This lid covers the battery hatch of a survey boat and carries its dome camera. 150 a year, outdoors in sun and salt spray.

Distances run forward from the hinge pin and sideways from the centre line; heights are from the deck.
- Covers a coaming 12 mm high that reaches from 14 to 285 mm. Its half-width, measured to its corners before they are rounded, is 190 mm aft, 162 mm at 180, and 119 mm at the fore end.
- Must press the sponge on the coaming, 10 mm thick when free, to 6 mm.
- Four M6 knobs at 269, ±110 and 31, ±172 draw it onto 2.5 mm spacers on the coaming.
- Two hinges bolt to its aft face, 7 mm ahead of the pin: M3 pairs 18 mm apart, centred at ±92, 12.5 mm up.
- The camera needs a flat 122 mm circle centred at 147, four M3 screws on a 70 mm square, and a 10 mm lead hole at 111.
- The sponge pushes up with about 150 N in all.

Two heights decide the shape. The sponge needs the lid's underside at 12 + 6 = 18 mm, but the knobs pull it onto spacers at 14.5 mm. So the four corners are sunk by 3.5 mm, and the knobs clamp on a hard stop while the sponge beside them keeps its 6 mm.

Between the knobs the sponge bows the lid. Its 150 N lie on about 970 mm, which is 0.155 N/mm. Over the 246 mm from a fore to an aft knob, the skirt and a 30 mm strip of the top (I = 4550 mm⁴, E = 2000 MPa) rise by 5 × 0.155 × 246⁴ / (384 × 2000 × 4550) = 0.8 mm. There the lid misses the 6 mm, and presses the sponge only to 6.8 mm. From 10 mm that is still a squeeze of 32%. The coaming may give by 0.7 mm more before the squeeze falls below a quarter, the least that I trust to seal.

To keep the 6 mm there too, the tool must be cut shallower over the sponge, so that the free lid's top lies lower by what the load lifts it: 0.8 mm midway along each side. By the same sum it is 0.5 mm midway between the fore knobs, 220 mm apart, and 0.3 mm midway between the hinges, 184 mm apart. At knobs and hinges it runs out to nothing, and the camera's flat circle lies well inside it. The sponge then lifts the top level, 18 mm up underneath. The model below is still drawn without this.

I form it from 3.5 mm ASA sheet, which stands the sun, and paint it. A formed cap needs only one hollow tool, which suits 150 a year. The wall is 3 mm, the top 21 mm above the deck, and the rim ends 1 mm clear of it. The sides lean 4 degrees to leave the tool, and the edges are rounded.

The plan widens from 248 mm at the fore end to 400 mm aft, measured to its sharp corners, 8 mm outside the coaming's foot all round. With the corners rounded to 28 mm, the lid is 390 mm at its widest. All holes are drilled in a jig after trimming: 6.6 mm for the knobs, 3.4 mm for camera and hinges, 10 mm for the lead.

The model, in CadQuery:

```python
"""Fore lid. x runs aft from the boat's bow, with the hinge pin at x = 470, so a distance forward from the pin is 470 - x. y runs to starboard, and z up from the deck."""

import math
import cadquery as cq

WALL = 3
LID_X, LID_HALF, LID_BELLY, LID_CORNER, LID_HEIGHT, LID_SINK = (177, 464), (124, 200), (290, 170), 28, 21, 3.5
LID_FOOT = 1  # the height of the lid's open lower edge
LID_FACETS = [((188, 56), (240, 146)), ((399, 181), (455, 135))]  # the lines beyond which the lid's corners are sunk
FORE_KNOBS = [(x, s * y) for x, y in ((201, 110), (439, 172)) for s in (-1, 1)]
HINGE_Y = 92
HINGE_PITCH = 18
HINGE_HOLE_Z = 12.5
CAMERA_X = 323
CAMERA_SCREWS = 70
CAMERA_LEAD_X = 36
SIDES = (-1, 1)


def tan(angle):
    return math.tan(math.radians(angle))


def cos(angle):
    return math.cos(math.radians(angle))


def sin(angle):
    return math.sin(math.radians(angle))


def rounded(plane, points, inset=0.0):
    """An outline on the plane through counterclockwise corners (u, v) or (u, v, radius), set in by inset."""
    corners = [cq.Vector(*p[:2]) for p in points]
    spans = []
    for k, (corner, point) in enumerate(zip(corners, points)):
        a = (corner - corners[k - 1]).normalized()
        b = (corners[(k + 1) % len(corners)] - corner).normalized()
        turn = a.cross(b).z
        corner = corner + cq.Vector(-a.y - b.y, a.x + b.x) * (inset / (1 + a.dot(b)))
        radius = max(point[2] - math.copysign(inset, inset * turn), 0) if len(point) > 2 else 0
        leg = radius * abs(turn) / (1 + a.dot(b))
        spans.append((corner - a * leg, corner + b * leg))
    outline = cq.Workplane(plane).moveTo(spans[-1][1].x, spans[-1][1].y)
    for start, end in spans:
        outline = outline.lineTo(start.x, start.y)
        if (end - start).Length > 1e-6:
            outline = outline.tangentArcPoint((end.x, end.y), relative=False)
    return outline.close()


def both_sides(points):
    """Corners on the port side, and back along the starboard side."""
    return [*[(p[0], -p[1], *p[2:]) for p in points], *reversed(points)]


def lid_skin(t):
    """The fore lid, a shallow cap with its four corners sunk, set in by t."""
    plan = both_sides([(LID_X[0], LID_HALF[0], LID_CORNER), (*LID_BELLY, 500), (LID_X[1], LID_HALF[1], LID_CORNER)])
    foot = cq.Plane(origin=(0, 0, LID_FOOT), xDir=(1, 0, 0), normal=(0, 0, 1))
    lid = rounded(foot, plan, t + LID_FOOT * tan(4)).extrude(LID_HEIGHT - t - LID_FOOT, taper=4)

    facet = [(-12, LID_HEIGHT), (0, LID_HEIGHT, 5), (5, LID_HEIGHT - LID_SINK, 2), (90, LID_HEIGHT - LID_SINK), (90, 40), (-12, 40)]
    for a, b in LID_FACETS:
        for s in SIDES:
            dx, dy = b[0] - a[0], b[1] - a[1]
            side = cq.Plane(
                origin=((a[0] + b[0]) / 2, s * (a[1] + b[1]) / 2, 0),
                xDir=(-dy, s * dx, 0),
                normal=(s * dx, dy, 0),
            )
            lid = lid.cut(rounded(side, facet, -t).extrude(110, both=True))

    # the rim, where the walls meet the top
    return (
        lid.faces()
        .filter(lambda f: abs(f.normalAt().z) < 0.1)
        .edges()
        .filter(lambda e: e.BoundingBox().zmin > LID_FOOT + 1)
        .fillet(4 - t)
    )


LID_BACK = cq.Plane(
    origin=(LID_X[1] - HINGE_HOLE_Z * tan(4), 0, HINGE_HOLE_Z), xDir=(0, 1, 0), normal=(cos(4), 0, sin(4))
)  # on the fore lid's aft face
LID_HINGE_HOLES = [(s * HINGE_Y + i * HINGE_PITCH / 2, 0) for s in SIDES for i in SIDES]
THROUGH = WALL + 1

lid = lid_skin(0).cut(lid_skin(WALL))

lid = (
    lid.copyWorkplane(cq.Workplane("XY", origin=(0, 0, LID_HEIGHT - LID_SINK)))
    .pushPoints(FORE_KNOBS)
    .hole(6.6, THROUGH)
)
lid = (
    lid.copyWorkplane(cq.Workplane("XY", origin=(CAMERA_X, 0, LID_HEIGHT)))
    .pushPoints([(CAMERA_LEAD_X, 0)])
    .hole(10, THROUGH)
)
lid = (
    lid.copyWorkplane(cq.Workplane("XY", origin=(CAMERA_X, 0, LID_HEIGHT)))
    .rarray(CAMERA_SCREWS, CAMERA_SCREWS, 2, 2)
    .hole(3.4, THROUGH)
)
lid = lid.copyWorkplane(cq.Workplane(LID_BACK)).pushPoints(LID_HINGE_HOLES).hole(3.4, THROUGH)

result = lid
```
